The robot's head needs a dark window in front of its infrared lamps. It should look like part of the head, pass infrared and hide the board behind it. Datum: the head's upright axis, x forward, z from the floor.

The opening in the 3 mm shell is the top of an ellipse: half width 38.65 mm, half height 90.15, centre at z = 187, with a flat foot at z = 207.85. These sizes apply at x = 65.5, and it tapers inward by 1 degree forward. The shell's outer radius is 82 mm at z = 210, 88 at 256 and 86.5 at 280. Two bosses for 2.9 mm screws end at x = 65.5, y = ±38.5, z = 238.

The lamp board's front face lies at x = 56, with 3.2 mm holes in line with the bosses. The window should hold it there. Pets will lick and knock the window. 10,000 a year.

Polycarbonate takes knocks and can be tinted dark while it still passes infrared. It is injection moulded along x and parted at the flange, so no line shows from outside.

The window is a hollow cup, 1.6 mm thick, whose face follows the egg. A flat pane would leave a ledge that collects dirt. Its sides have the opening's own 1 degree taper and 0.15 mm of gap all round, so it finds its place as it is pushed in from behind.

A flange 1 mm wider than the cup stiffens its rim and stands clear of the shell. Its two ears reach the screw bosses, which stop the window at x = 65.5. On each ear a hollow spacer runs back to x = 56 and carries the lamp board. One pair of long screws then holds board and window together, and no separate spacers are needed.

CAD program (CadQuery, mm):

```python
"""Arch window."""

import math
import cadquery as cq

DRAFT, FINE_DRAFT = 1, 0.6  # the fine one on ribs, bores and deep cores
CLEAR_R = 1.7
EGG = [(190, 74.5), (210, 82), (232, 86.7), (256, 88), (280, 86.5), (300, 82.5), (320, 76), (340, 66), (358, 53), (372, 33), (380, 0)]  # z, radius
ARCH_TOP, ARCH_FOOT, ARCH_HALF, ARCH_RISE = 277, 208, 38.5, 90  # the window is the top of an ellipse
ARCH_SEAT = 65.5
LAMP_X = 56
LAMP_Z = 238
LAMP_PITCH = 77
PANE = 1.6  # wall of the windows


def tan(degrees):
    return math.tan(math.radians(degrees))


def egg_line(inset):
    line = cq.Edge.makeSpline(
        [cq.Vector(r, 0, z) for z, r in EGG],
        tangents=[cq.Vector(0.42, 0, 0.91), cq.Vector(-1, 0, 0)],
        scale=False,
    )
    if not inset:
        return line
    steps = [k / 16 for k in range(17)]
    return cq.Edge.makeSpline(
        [line.positionAt(t) + line.tangentAt(t).cross(cq.Vector(0, 1, 0)) * inset for t in steps],
        tangents=[line.tangentAt(0), line.tangentAt(1)],
        scale=False,
    )


def egg(inset=0.0, seam=180):
    """The head's egg; inset gives a smaller one inside it."""
    line = egg_line(inset)
    foot, top = line.startPoint(), line.endPoint()
    centre = cq.Vector(0, 0, foot.z)
    outline = cq.Wire.assembleEdges([line, cq.Edge.makeLine(top, centre), cq.Edge.makeLine(centre, foot)])
    solid = cq.Solid.revolve(outline, [], 360, cq.Vector(0, 0, 0), cq.Vector(0, 0, 1))
    return solid.rotate(cq.Vector(0, 0, 0), cq.Vector(0, 0, 1), seam)


def boss(r, tip, root):
    """A boss of radius r at its tip that widens toward its root."""
    way = cq.Vector(root) - cq.Vector(tip)
    return cq.Solid.makeCone(r, r + way.Length * tan(FINE_DRAFT), way.Length, cq.Vector(tip), way)


def arch_outline(x, less=0.0):
    half, rise = ARCH_HALF - less, ARCH_RISE - less
    foot = ARCH_FOOT + less
    angle = math.asin((foot - (ARCH_TOP - ARCH_RISE)) / rise)
    start = math.degrees(angle)
    return (
        cq.Workplane("YZ", origin=(x, 0, 0))
        .moveTo(half * math.cos(angle), foot)
        .ellipseArc(half, rise, start, 90)
        .ellipseArc(half, rise, 90, 180 - start)
        .close()
    )


def plug(outline, start, less=0.0):
    """A window's plug: its outline drawn forward from start, with draft."""
    ends = [outline(start + far, less + far * tan(DRAFT)).val() for far in (0, 36)]
    return cq.Workplane(obj=cq.Solid.makeLoft(ends, True))


outline = arch_outline
seat = ARCH_SEAT
ear = LAMP_Z
pitch = LAMP_PITCH
back = LAMP_X
clear_r = CLEAR_R

ears = [(s * pitch / 2, ear) for s in (1, -1)]
flange = outline(seat, -1).extrude(-PANE).union(
    cq.Workplane("YZ", origin=(seat, 0, 0))
    .center(0, ear)
    .slot2D(pitch + 2 * clear_r + 5, 2 * clear_r + 5)
    .extrude(-PANE)
)
window = plug(outline, seat).intersect(egg(0)).union(flange)
for y, z in ears:
    window = window.union(cq.Workplane(obj=boss(clear_r + 1.4, (back, y, z), (seat - 1, y, z))))
window = window.cut(plug(outline, seat - PANE - 1, PANE).intersect(egg(PANE)))
for y, z in ears:
    window = window.cut(cq.Workplane(obj=boss(clear_r, (seat + 1, y, z), (back - 1, y, z))))

result = window
```
